We need a housing, 1,500 a year, for the battery and main board of a prosthetic knee. It goes in from above, behind the shin's curved front wall, in a space about 40 mm wide at its narrow lower end, 120 mm long and 15 mm deep with the lid on; a damper swings behind it. Inside go a lithium battery of 34 x 60 x 6 mm on a 0.5 mm pad, a circuit board of 34 x 74 x 1 mm with parts up to 3.5 mm high, and a coin vibrator of 8 x 2.7 mm. From the housing's centre, the shin offers two M3 threaded bosses, at 54 mm up on the centreline, and at 54 mm down and 6 mm to the wearer's right, reachable from behind; their faces lie 11.2 mm behind the housing's front. One lead leaves at the top end and three at the bottom. It must be sealable against water and survive drops of the leg.

With a lithium cell inside, I choose flame-retardant PC-ABS, injection moulded with 1.2 mm walls and 1° of draft. The tray is 38 x 98 x 13.2 mm and opens to the rear, where a 1.2 mm lid still fits within 15 mm.

Depth decides the layout: 1.2 mm of floor, 0.5 mm of pad and 6 mm of battery reach 7.7 mm. Four posts carry the board at 8.2 mm, so nothing presses on the cell, and 4 mm remain above the board. The posts stand 33.5 mm from the middle, just past the battery's ends, and have pilot holes for tapping screws. The vibrator lies on the floor beyond them.

Notches 3.6 mm wide, one at the top end and three at the bottom, let leads be laid in with their plugs on, then sealed. Two ears, 2 mm thick with 3.4 mm holes, reach the bosses. The floor's edge is rounded at 1.5 mm to clear the curved wall.

The part in FreeCAD (millimetres):

```python
"""Electronics case. The origin is the middle of the floor's outside; x points to the wearer's right, y up the shin, z to the rear."""

import math

import FreeCAD as App
import Part
from FreeCAD import Vector

DRAFT = 1
CASE_WIDTH, CASE_LENGTH, CASE_DEPTH, CASE_WALL, CASE_R, CASE_EAR, CASE_EAR_T = 38, 98, 13.2, 1.2, 4, 54, 2
CASE_EARS = [(0, CASE_EAR), (6, -CASE_EAR)]
MAIN_BOARD_Z = 8.2
POST_X = 13.5
POST_Y = 33.5
SOCKET_X = {"battery": -3.5, "angle": -11.9, "vibrator": 4, "servo": 11.2, "tube": 0.8, "charger": -7.5}       # along the main board's ends
NOTCHES = [(SOCKET_X["angle"], 1), *((SOCKET_X[n], -1) for n in ("servo", "tube", "charger"))]
NOTCH_WIDTH = 3.6
NOTCH_DEPTH = 4.6


def rounded_rectangle(width, length, r, z):
    x, y = width / 2 - r, length / 2 - r
    corners = [(x, y, 0), (-x, y, 90), (-x, -y, 180), (x, -y, 270)]
    arcs = [Part.makeCircle(r, Vector(cx, cy, z), Vector(0, 0, 1), a, a + 90) for cx, cy, a in corners]
    edges = []
    for arc, following in zip(arcs, arcs[1:] + arcs[:1]):
        edges += [arc, Part.makeLine(arc.Vertexes[-1].Point, following.Vertexes[0].Point)]
    return Part.Wire(edges)


def rectangle(x, y, width, length, z):
    w, h = width / 2, length / 2
    return Part.makePolygon([Vector(x + i * w, y + j * h, z)
                             for i, j in ((-1, -1), (1, -1), (1, 1), (-1, 1), (-1, -1))])


def drafted_tub(width, length, r, floor, fillet):
    """A rounded block from the floor's height up to the case's rim, narrower at the floor, with its floor edges rounded."""
    inset = (CASE_DEPTH - floor) * math.tan(math.radians(DRAFT))
    tub = Part.makeLoft([
        rounded_rectangle(width - 2 * inset, length - 2 * inset, r - inset, floor),
        rounded_rectangle(width, length, r, CASE_DEPTH),
    ], True, True)
    return tub.makeFillet(fillet, [e for e in tub.Edges if e.CenterOfMass.z < floor + 0.01])


def ear(x, y):
    r = 3.3
    z = CASE_DEPTH - CASE_EAR_T
    inner = 0.8 * y
    tip = math.copysign(r, y)
    slot = Part.Wire([
        Part.makeLine(Vector(x - r, inner, z), Vector(x - r, y, z)),
        Part.Arc(Vector(x - r, y, z), Vector(x, y + tip, z), Vector(x + r, y, z)).toShape(),
        Part.makeLine(Vector(x + r, y, z), Vector(x + r, inner, z)),
        Part.Arc(Vector(x + r, inner, z), Vector(x, inner - tip, z), Vector(x - r, inner, z)).toShape(),
    ])
    return Part.Face(slot).extrude(Vector(0, 0, CASE_EAR_T))


def case_body():
    body = drafted_tub(CASE_WIDTH, CASE_LENGTH, CASE_R, 0, 1.5)
    return body.multiFuse([ear(x, y) for x, y in CASE_EARS]).removeSplitter()


def case_room():
    """What is hollow in the electronics case: its inside less the board's posts, plus the screw holes and the leads' notches."""
    room = drafted_tub(CASE_WIDTH - 2 * CASE_WALL, CASE_LENGTH - 2 * CASE_WALL, CASE_R - CASE_WALL, CASE_WALL, 0.4)
    posts = [(x, y) for x in (-POST_X, POST_X) for y in (-POST_Y, POST_Y)]
    for x, y in posts:
        room = room.cut(Part.makeCone(2.5, 2.3, MAIN_BOARD_Z, Vector(x, y, 0)))
    added = [Part.makeCone(0.8, 0.88, MAIN_BOARD_Z - CASE_WALL, Vector(x, y, CASE_WALL)) for x, y in posts]
    inset = NOTCH_DEPTH * math.tan(math.radians(3))
    for x, end in NOTCHES:
        y = end * (CASE_LENGTH / 2 - 1)
        added.append(Part.makeLoft([
            rectangle(x, y, NOTCH_WIDTH - 2 * inset, 4 - 2 * inset, CASE_DEPTH - NOTCH_DEPTH),
            rectangle(x, y, NOTCH_WIDTH, 4, CASE_DEPTH),
        ], True, True))
    for x, y in CASE_EARS:
        added.append(Part.makeCylinder(1.7, CASE_EAR_T, Vector(x, y, CASE_DEPTH - CASE_EAR_T)))
    return room.multiFuse(added).removeSplitter()


result = case_body().cut(case_room()).removeSplitter()
Part.show(result)
```
